The air heater of a gel dryer, 40 mm square, has a frame that reaches 90 °C and would otherwise be screwed straight against a nylon duct. Design the piece that goes between them, for 150 dryers a year: it must let the air through to a 36 mm round opening in the duct, and pass four 2.9 mm screws on a 32 mm square, which clamp fan, heater and this piece to the duct. An exhaust fan's edge lies 22 mm from the heater's centre, on one side.

What counts here is a material that insulates and stays hard under clamped screws at 90 °C. Phenolic laminate is a thermoset, so it doesn't soften there as a thermoplastic may. It is 3 mm thick and flat, and a CNC router with dust extraction cuts the outline and all holes in one clamping. A laser won't do: it chars the resin and drives off phenol and formaldehyde.

The square measures 42 mm. It stands out 1 mm beyond the heater's frame all round, so the frame can't touch the nylon, and still clears the exhaust fan by 1 mm. The air hole is 34 mm, 1 mm smaller in radius than the duct's opening, so the shield also covers the rim of the nylon. Four 3.4 mm holes pass the screws freely, with 3.3 mm of material to the edge.

The model, in OpenSCAD:

```openscad
// Heat shield. It keeps the heater's frame off the nylon duct.

$fn = 96;

SHIELD_T = 3;
SIDES = [-1, 1];

width = 42;
corner_r = 3;
opening_d = 34;
screw_d = 3.4;
screw_pitch = 32;

eps = 0.01;

module outline() {
    offset(r = corner_r)
        square(width - 2 * corner_r, center = true);
}

module bore(d) {
    translate([0, 0, -eps])
        cylinder(d = d, h = SHIELD_T + 2 * eps);
}

difference() {
    linear_extrude(SHIELD_T)
        outline();

    bore(opening_d);

    for (x = SIDES, y = SIDES)
        translate([x * screw_pitch / 2, y * screw_pitch / 2, 0])
            bore(screw_d);
}
```
